- Input shaft that springs a flexible bearing oval inside a gear cup. Heights run from the shaft's outer tip.
- Coupling: 5 mm bore with a flat, 4.5 across, and an M2 end screw. It may reach to 5.5.
- Fixed bearing: 5 x 13 x 4 at 7 to 11, in a cover whose bore is 13 wide from its face at 5, and 11.2 from 11 to 11.6. End play is taken up by a 0.2 shim and a 0.6 circlip.
- Flexible bearing: 14 x 18.5 x 3.5 at 12 to 15.5. Its bore must stand 0.231 over and under its mean radius.
- Support bearing: 4 x 8 x 2 at 16.4 to 18.4, turning on a fixed-height stub, 3.996 across, that reaches down to 14.4.
- Screw heads turn at 19.0 and above.
- Up to 8,500 rpm; 0.04 N m rated, 0.15 peak.
- Both seats and the oval share one axis within 0.006.
- 1,500 per year.

Shaft and oval are a single piece of tempered 42CrMo4, so no joint adds run-out between them. It is turned, and the 5.005 mm journal is ground first. The oval is milled and the hub's seat ground true to that journal.

The oval measures 14.46 x 13.54 mm. Its girth is that of the 14 mm bore plus 0.006 mm on the diameter, a light fit. The shape itself carries the torque. A 15.5 mm rim stops the bearing's inner ring.

The support bearing presses into a 7.99 mm seat in an 11 mm hub. The seat turns under the load, so it has to grip. A relief in its floor lets only the outer ring touch. Below it a 4.5 mm hole runs to height 14.0 and clears the stub's end by 0.4 mm.

The hub ends at 18.4, 0.6 mm under the screw heads. A 6.4 mm shoulder and a circlip groove hold the fixed bearing.

CAD program (FreeCAD, mm):

```python
"""Cam shaft. Input shaft and oval cam in one piece, the cam's long axis along x."""

import math
import FreeCAD as App
import Part
from FreeCAD import Vector

FOOT_T, BARREL_L, HEAD_T = 3, 14, 5
PILOT_H = 2.5
HEAD_H = FOOT_T + BARREL_L
HEAD_TOP = HEAD_H + HEAD_T
HOUSING_L = HEAD_TOP + PILOT_H
LEAD = 0.3  # lead-in of bores and spigots
BEARING_FIT = 0.005
FLANGE_PROUD = 0.5
POINT_ANGLE = 140
FLANGE_T = 6.5
RACE_RING_T = 1.8
RACE_H = HOUSING_L + FLANGE_PROUD - FLANGE_T
STUB_L = 10.6  # the stub's reach down from FLANGE_Z; it guides the support bearing before the flexible one meets the cup
WAVE = 0.28  # how far the cup's rim springs out, and in; the cup flares from its diaphragm, so the teeth's inner end springs 0.2
CUP_L = 11.3
BOSS_T = 0.8
CUP_DEPTH = CUP_L - BOSS_T
CLAMP_T = 1.4
CUP_SCREW = 2
MOUTH_L = 2.7
COVER_PROUD = 1.5
LIP_T = 0.6
COVER_SPIGOT_L = 2.4
COVER_T = COVER_PROUD + MOUTH_L
COVER_L = COVER_T + COVER_SPIGOT_L
MAIN_BORE = 5
MAIN_W = 4
SEAT_DEPTH = COVER_L - LIP_T
HOUSING_Z = 6.5
FLANGE_Z = HOUSING_Z + RACE_H
RACE_RING_Z = FLANGE_Z - RACE_RING_T
CUP_Z = RACE_RING_Z - CUP_L
CLAMP_Z = CUP_Z + CUP_DEPTH - CLAMP_T
COVER_Z = HOUSING_Z - COVER_PROUD
MAIN_TOP = COVER_Z + SEAT_DEPTH
MAIN_Z = MAIN_TOP - MAIN_W
SHAFT_D, FLAT_ACROSS, FLAT_L = 5, 4.5, 5.5  # h6, for a pinion, pulley or coupling; a hub to 12 across may reach into the cover's bore
END_THREAD, END_THREAD_L = 2, 4  # M2: holds that hub on
MAIN_JOURNAL_D, SHOULDER_D, UNDERCUT_W, UNDERCUT_DEPTH = MAIN_BORE + BEARING_FIT, 6.4, 0.7, 0.1  # k5
SHIM_T = 0.2
CLIP_T, CLIP_GROOVE_D, CLIP_GROOVE_W = 0.6, 4.8, 0.7  # DIN 471
CLIP_Z = MAIN_Z - SHIM_T - CLIP_T
CAM_D, CAM_W, CAM_FIT, CAM_RIM_D, CAM_RIM_T = 14, 3.5, 0.006, 15.5, 1  # the wave bearing's bore, its light fit (as k5) on the oval, and the rim that stops it
CAM_SUNK = 0.1  # inside the cup's rim
CAM_Z = CUP_Z + CAM_SUNK
CAM_WAVE = WAVE * (1 - (CAM_SUNK + CAM_W / 2) / CUP_DEPTH)  # the rim springs further than the balls
OVAL_D = CAM_D - CAM_WAVE**2 / CAM_D  # the mean diameter of that bore, sprung oval with its girth unchanged
CAM_TOP, CAM_LONG, CAM_SHORT = CAM_Z + CAM_W, (OVAL_D + CAM_FIT) / 2 + CAM_WAVE, (OVAL_D + CAM_FIT) / 2 - CAM_WAVE  # finish-milled true to the ground journal, not ground
TIP_D = 8
TIP_W = 2
TIP_FIT = 0.01  # N5: the seat turns under the load, and its grip alone keeps the bearing in
TIP_SEAT_D = TIP_D - TIP_FIT
HUB_D, TIP_RELIEF_D, TIP_RELIEF_L, STUB_HOLE = 11, 7, 0.3, 4.5  # the seat's floor stops the outer ring only
SHAFT_L = CLAMP_Z - CUP_SCREW - 0.6  # clear of the screws' heads
TIP_Z = SHAFT_L - TIP_W
STUB_HOLE_Z = FLANGE_Z - STUB_L - 0.4
PITCH = {1.6: 0.35, 2: 0.4, 2.5: 0.45, 3: 0.5}  # metric coarse threads


def half_section(*points):
    """The section of a turned piece, from (radius, height) points."""
    corners = [Vector(x, 0, z) for x, z in points]
    return Part.Face(Part.makePolygon(corners + corners[:1]))


def point_length(d):
    return d / 2 / math.tan(math.radians(POINT_ANGLE / 2))


def drilled_depth(thread, length):
    """A tap drill goes 1.5 pitches past the thread."""
    return length + 1.5 * PITCH[thread] + 0.05


def blind_hole(d, length, drill_d, drill_length):
    """A tapped or reamed hole down from z = 0, with the drilled hole and its point below."""
    r, drill_r = d / 2, drill_d / 2
    section = half_section((0, 0), (r, 0), (r, -length), (drill_r, -length), (drill_r, -drill_length), (0, -drill_length - point_length(drill_d)))
    return section.revolve(Vector(0, 0, 0), Vector(0, 0, 1), 360)


def tapped_hole(thread, length):
    return blind_hole(thread, length, thread - PITCH[thread], drilled_depth(thread, length))


r, main_r, seat_r, groove_top, rim_top = SHAFT_D / 2, MAIN_JOURNAL_D / 2, TIP_SEAT_D / 2, CLIP_Z + CLIP_GROOVE_W, CAM_TOP + CAM_RIM_T
shaft = half_section(
    (0, 0), (r - LEAD, 0), (r, LEAD), (r, CLIP_Z), (CLIP_GROOVE_D / 2, CLIP_Z), (CLIP_GROOVE_D / 2, groove_top), (main_r, groove_top),
    (main_r, MAIN_TOP - UNDERCUT_W), (r - UNDERCUT_DEPTH, MAIN_TOP - UNDERCUT_W), (r - UNDERCUT_DEPTH, MAIN_TOP), (SHOULDER_D / 2, MAIN_TOP),
    (SHOULDER_D / 2, CAM_TOP), (CAM_RIM_D / 2, CAM_TOP), (CAM_RIM_D / 2, rim_top), (HUB_D / 2, rim_top),
    (HUB_D / 2, SHAFT_L - LEAD), (HUB_D / 2 - LEAD, SHAFT_L), (0, SHAFT_L)).revolve(Vector(0, 0, 0), Vector(0, 0, 1), 360)

oval = Part.Ellipse(Vector(0, 0, CAM_Z), CAM_LONG, CAM_SHORT).toShape()
cam = Part.Face(Part.Wire([oval])).extrude(Vector(0, 0, CAM_W))
cam = cam.makeChamfer(LEAD, [e for e in cam.Edges if e.CenterOfMass.z < CAM_Z + LEAD])
shaft = shaft.fuse(cam).removeSplitter()

flat = Part.makeBox(SHAFT_D, SHAFT_D, FLAT_L, Vector(-SHAFT_D / 2, r - FLAT_ACROSS - SHAFT_D, 0))
shaft = shaft.cut(flat)

# The support bearing's seat, and room for the output flange's stub
seat = half_section(
    (0, SHAFT_L), (seat_r + LEAD, SHAFT_L), (seat_r, SHAFT_L - LEAD), (seat_r, TIP_Z), (TIP_RELIEF_D / 2, TIP_Z), (TIP_RELIEF_D / 2, TIP_Z - TIP_RELIEF_L),
    (STUB_HOLE / 2, TIP_Z - TIP_RELIEF_L), (STUB_HOLE / 2, STUB_HOLE_Z), (0, STUB_HOLE_Z - point_length(STUB_HOLE))).revolve(Vector(0, 0, 0), Vector(0, 0, 1), 360)
shaft = shaft.cut(seat)

end_hole = tapped_hole(END_THREAD, END_THREAD_L)
end_hole.rotate(Vector(0, 0, 0), Vector(1, 0, 0), 180)
shaft = shaft.cut(end_hole)

result = shaft.removeSplitter()
Part.show(result)
```
